Two motor controllers of the drone sit one above the other in an opening in the hull's wall, and this piece cools them from outside.

Datum: the opening's centre, on the controllers' mounting face, which lies 0.85 mm outside the wall, over a rubber gasket. The opening is 64 mm long and 60 mm high. The controllers are 62 × 28 mm each, centred 15 mm above and below the datum. Each has two M3 screws, 24 mm to either side of its centre: seen from outside the hull, the left one is 9 mm up and the right one 9 mm down. The wall has M3 nuts at ±37 mm along and ±24 mm up.

The hull's cover begins 42 mm above the datum. Lengthwise there are 50 mm free on one side and 59 mm on the other.

Each controller gives off about 15 W in hover. Count on 2 to 3 m/s of air moving down, and keep the rise under 45 K. Salt spray; 100 a year.

Air moves downward, so the fins stand upright, and a straight fin section can be extruded and sawn to length. Milling fins 41 mm deep from solid would waste most of the block. A year's need is only 6.6 m of section, so one short run lasts for years. 6063 extrudes thin fins well and anodises against the salt.

The piece is 86 mm long and 66 mm high, which covers the opening and leaves room for the gasket. Its base is 5 mm thick, enough for the controllers' M3 threads. Seven fins, 2 mm thick, reach out to 46 mm. Their 14 mm pitch leaves 12 mm channels, and the wall screws' heads fit between the fins.

The fins offer 14 × 41 × 66 mm, or 0.038 m². At roughly 24 W/m²K that is 0.9 W/K, so 30 W gives about 33 K. The real air speed has to be measured.

CAD program (build123d, mm):

```python
"""Controller sink. Upright fins in the rotor wash; two speed controllers lie on its back, at y = 0."""

from build123d import *

CORNERS = [(-1, -1), (1, -1), (1, 1), (-1, 1)]
CLEAR = {3: 3.4, 4: 4.5, 5: 5.5, 6: 6.6}  # clearance holes, ISO 273
SINK_L = 86
SINK_H = 66
SINK_BASE = 5
SINK_OUT = 46
SINK_FINS = 7
SINK_FIN = 2
SINK_SCREW = (37, 24)
ESC_Z = 15
ESC_SCREW = (24, 9)
SINK_SPOTS = [(a * SINK_SCREW[0], b * SINK_SCREW[1]) for a, b in CORNERS]
ESC_SPOTS = [(a * ESC_SCREW[0], b * ESC_Z + a * ESC_SCREW[1]) for b in (1, -1) for a in (1, -1)]


def circles(plane, diameter, spots):
    with BuildSketch(plane) as shape:
        with Locations(*spots):
            Circle(diameter / 2)
    return shape.sketch


def sink_section():
    pitch = (SINK_L - SINK_FIN) / (SINK_FINS - 1)
    with BuildSketch() as section:
        Rectangle(SINK_L, SINK_BASE, align=(Align.CENTER, Align.MIN))
        with GridLocations(pitch, 1, SINK_FINS, 1):
            Rectangle(SINK_FIN, SINK_OUT, align=(Align.CENTER, Align.MIN))
        fillet(section.vertices(), 0.8)
    return section.sketch


with BuildPart() as sink:
    extrude(sink_section(), amount=SINK_H / 2, both=True)
    extrude(circles(Plane.XZ, CLEAR[3], SINK_SPOTS), amount=-SINK_BASE, mode=Mode.SUBTRACT)
    extrude(circles(Plane.XZ, 3, ESC_SPOTS), amount=-SINK_BASE, mode=Mode.SUBTRACT)

result = sink.part
```
